On each side of a gas-filled switchgear tank, three resin bushings for the busbar couplers must be clamped against the wall from inside. Datum: the middle bushing's axis, u along the row, v up, in mm.

- Bushings at u −115, 0 and 115: flange 104 across and 12 thick, body 84 across behind it.
- Eight M8 studs at u ±57.5 and ±160, v ±56, with shoulders 14 across that end level with the flanges.
- Holds the flanges on their O-rings, and takes 500 N per bushing when a coupler is pushed in.
- Each phase carries 630 A alternating current through the part; it must not heat up.
- Room: v −73 to 85.
- Dry SF6. Needed for 1,200 rows of three a year.

Three separate rings would each enclose one phase's current. One plate round all three encloses currents that add up to zero, and in non-magnetic 304 little heat is left to worry about.

The plate is 344 × 136 mm and 4 mm thick. Its three bores are 84.6 mm, which clears the bodies by 0.3 mm all round and laps each flange by 9.7 mm. Between two bores 30 mm of metal remains. The eight holes are 9.5 mm, so they pass the M8 threads but rest on the 14 mm shoulders. These stop the plate level with the flanges, and the resin isn't squeezed by the nuts.

The couplers' push, 1.5 kN in all, comes to about 190 N per stud. The corners are rounded to 8 mm. The part is flat, so laser cutting finishes it. Stainless steel needs no coating that could flake in the gas.

The model, in OpenSCAD:

```openscad
// Port plate.

$fn = 192;

STUD_HOLE = 9.5;
PORT_PITCH = 115;
CLAMP_T = 4;
PORT_STUDS = [for (u = [-160, -57.5, 57.5, 160], v = [-56, 56]) [u, v]];
PORT_BODY = 84;

bore = PORT_BODY + 0.6;
eps = 0.01;


module pad(wide, high, radius) {
    offset(r = radius)
        square([wide - 2 * radius, high - 2 * radius], center = true);
}

module discs(d, centres) {
    for (c = centres)
        translate(c)
            circle(d = d);
}

module three_phase_plate(studs, pitch, bore, thick) {
    wide = 2 * max([for (p = studs) p[0]]) + 24;
    high = 2 * max([for (p = studs) p[1]]) + 24;
    difference() {
        linear_extrude(thick)
            pad(wide, high, radius = 8);
        translate([0, 0, -eps])
            linear_extrude(thick + 2 * eps)
                discs(bore, [for (i = [-1, 0, 1]) [i * pitch, 0]]);
    }
}


difference() {
    three_phase_plate(PORT_STUDS, PORT_PITCH, bore, CLAMP_T);
    translate([0, 0, -eps])
        linear_extrude(CLAMP_T + 2 * eps)
            discs(STUD_HOLE, PORT_STUDS);
}
```
